Suction bars that lift wooden panels hang on sprung stems, so they can give way when they touch. This part anchors a stem on its bar.

- The bar is a 6063 aluminium tube under vacuum. Its top is flat over a width of 88.9 mm, with rounded edges beyond. No leak is allowed.
- The stem stands upright on the flat's middle line. It is a 16 mm shoulder screw with an M12 thread 18 mm long.
- A spring, 34 mm outside, presses on the part round the stem.
- When the bar is pushed up, a bush 22 mm across lands on the part.
- The stem pulls with up to 600 N.
- 60 are needed a year.

The thread must not reach the vacuum. I make the seat 19.05 mm thick, so it takes the stem's whole 18 mm of thread and the bar's wall needs no hole.

It is a disc sawn from round bar of the same aluminium as the tube, so the two can be welded. At 88.9 mm across it fills the flat exactly and stops where the rounded edges begin. That gives a weld 279 mm round, which spreads the pull over the bar's thin top. The spring and the bush both land well inside the disc.

The M12 hole is drilled and tapped through the middle in a jig. Over 18 mm of thread, 600 N is a shear of about 1 MPa, so aluminium threads are strong enough.

CAD program (CadQuery, mm):

```python
"""Spring seat. Takes the stem's whole thread, so that no hole opens into the bar."""

import cadquery as cq

THICK = 19.05

result = (
    cq.Workplane("YZ")
    .circle(88.9 / 2)
    .circle(12 / 2)  # tapped
    .extrude(THICK)
)
```
